We need the fixed half of the end stop for a robot's base axis, 300 a year. Heights are from the floor, radii from the base axis.

It sits on the front of an iron pedestal neck, 182 mm across with its top at 258. The neck has a groove there, 60.1 wide, with a flat floor 82 from the axis and its lower end at 215, where its corners have a radius of 5. Two M10 threads, 17.5 deep, lie 17 either side of the middle at height 234.

A steel finger 11 wide hangs from the turret at the rear. It sweeps radii 100 to 118, reaches down to 248, and hits from either side with 23 kN; allow for twice that. The turret must swing ±170° freely. Glue a urethane pad, 22 × 18 × 4, to each side. A turning ring of radius 91 begins at height 264. Coolant mist is present.

At 170° the finger's near corner is 12 mm from the lug's mid-plane. A 14 mm rib with its 4 mm pads reaches 11, so the turret stays free.

The rib runs out to radius 118 and up to 262. That covers the finger's full depth, overlaps it by 14 mm in height and stays 2 mm under the turning ring. Below 240 its front slopes back, since no finger comes there.

The blow acts about 17 mm above the foot. The rib's root is 42 × 14: 23,000 × 17 / (42 × 14² / 6) = 285 MPa, or 570 at twice the force. The finger meets only the rib's upper end, 14 mm above the root's middle, and so twists it too: 23,000 × 14 / (0.267 × 42 × 14²) = 147 MPa of shear. Together they make √(285² + 3 × 147²) = 382 MPa, or 764 at twice the force. That calls for 42CrMo4, milled from quenched and tempered bar and blackened. In this thickness it yields at 650 MPa, so 23 kN leaves the rib straight. From 39 kN its skin yields, but a solid rectangle gives way only at about 1.5 times that, 58 kN. At 46 kN the rib may thus take a slight set, but it holds.

The foot is 10 thick and 60 wide, so the groove's sides take the push and the screws mainly resist tipping. Two 11 mm holes at ±17 leave 2 mm between a 16 mm screw head and the rib.

The model, in CadQuery:

```python
"""Stop lug."""

import cadquery as cq

CLEAR = {3: 3.4, 4: 4.5, 5: 5.5, 6: 6.6, 8: 9.0, 10: 11.0, 12: 13.5}


class LUG:
    x, seat, heel, tip = 82, 92, 96, 118
    foot, width, root = 60, 14, 1.524
    low, high, knee = 220, 262, 240
    bolts = [(-17, 234), (17, 234)]


LUG_OUTLINE = [(LUG.x, LUG.low), (LUG.heel, LUG.low), (LUG.tip, LUG.knee), (LUG.tip, LUG.high), (LUG.x, LUG.high)]

# The space on either side of the web, with rounded roots
sides = (
    cq.Workplane("XY", origin=(0, 0, LUG.low - 1))
    .pushPoints([(LUG.seat + LUG.foot / 2, side * (LUG.width + LUG.foot) / 2) for side in (1, -1)])
    .rect(LUG.foot, LUG.foot)
    .extrude(LUG.high - LUG.low + 2)
    .edges("|Z")
    .fillet(LUG.root)
)

# Clearance holes for the M10 screws through the foot
LUG_HOLES = (
    cq.Workplane("YZ", origin=(LUG.x, 0, 0))
    .pushPoints(LUG.bolts)
    .circle(CLEAR[10] / 2)
    .extrude(LUG.seat - LUG.x)
)

result = (
    cq.Workplane("XZ")
    .polyline(LUG_OUTLINE)
    .close()
    .extrude(LUG.foot / 2, both=True)
    .cut(sides)
    .cut(LUG_HOLES)
)
```
